A toy roller's drum turns on a fixed axle of cross-shaped section, and this is the level member of that cross. It runs between two rails whose inner faces are 71 mm apart. At each end an upright stub, 2.5 mm thick and 12 mm high, is fixed in the rail; a slot 2.46 mm high runs along the stub's middle from 17 to 27 mm from the drum's centre, open towards the centre. From 26 to 34 mm the stub has ears, which make it up to 17.5 mm high there and keep the drum from sliding along the axle. The drum's two discs have 13 mm holes and stand 22.5 to 25 mm from the centre. A hand on the roof loads each disc with 6.2 N, and the drum turns at up to 83 rpm. The drum is slid on lengthwise during assembly. 20,000 a year, dry indoor use, no glue.

The cross must fill a 13 mm hole loosely enough to turn and tightly enough not to rattle. A strip of 2.5 mm plywood 12 mm wide has its corners on a 12.3 mm circle, which leaves 0.7 mm of play. It is laser cut, so the axle costs no turned or bought rod.

The strip is 71 mm long and just fits between the rails. From 27 mm outward, each end has an open slot 2.46 mm wide and 8.5 mm long. It slides over the solid part of the stub while the stub's slot slides over the beam, so each is halved where the other is whole. Chamfers of 0.3 mm help them start.

The beam also stops the stubs from tipping. Each disc's 6.2 N acts 11.75 mm inside the rail, which makes 73 N mm, or 5.8 MPa on the flat section.

CAD program (OpenSCAD, mm):

```openscad
// Drum beam. The level half of the drum's fixed axle, halved at each end into a stub.

$fn = 96;

PLY = 2.5; // the batch's measured thickness, which every slot follows
SLOT = PLY - 0.04; // a slot is a little narrower than the sheet
LEAD_IN = 0.3;
FRAME_WIDTH = 76;
FRAME_INNER = FRAME_WIDTH - 2 * PLY;
BEAM_WIDTH = 12; // the cross of beam and stubs runs in the drum's holes with 0.7 of play
HALVING_Y = 27;
eps = 0.01;

// Places at the two ends of a strip along Y, facing outward.
module both_ends() {
    for (angle = [0, 180])
        rotate(angle) children();
}

// Strip along Y with its four corners chamfered.
module strip(width, length, lead_in) {
    hull() {
        square([width - 2 * lead_in, length], center = true);
        square([width, length - 2 * lead_in], center = true);
    }
}

// Slot from HALVING_Y out through the end, flared at its mouth.
module halving() {
    half = SLOT / 2;
    end = FRAME_INNER / 2;
    flare = half + LEAD_IN + eps;
    polygon([
        [-half, HALVING_Y],
        [half, HALVING_Y],
        [half, end - LEAD_IN],
        [flare, end + eps],
        [-flare, end + eps],
        [-half, end - LEAD_IN]
    ]);
}

module beam() {
    linear_extrude(height = PLY)
        difference() {
            strip(BEAM_WIDTH, FRAME_INNER, LEAD_IN);
            both_ends() halving();
        }
}

beam();
```
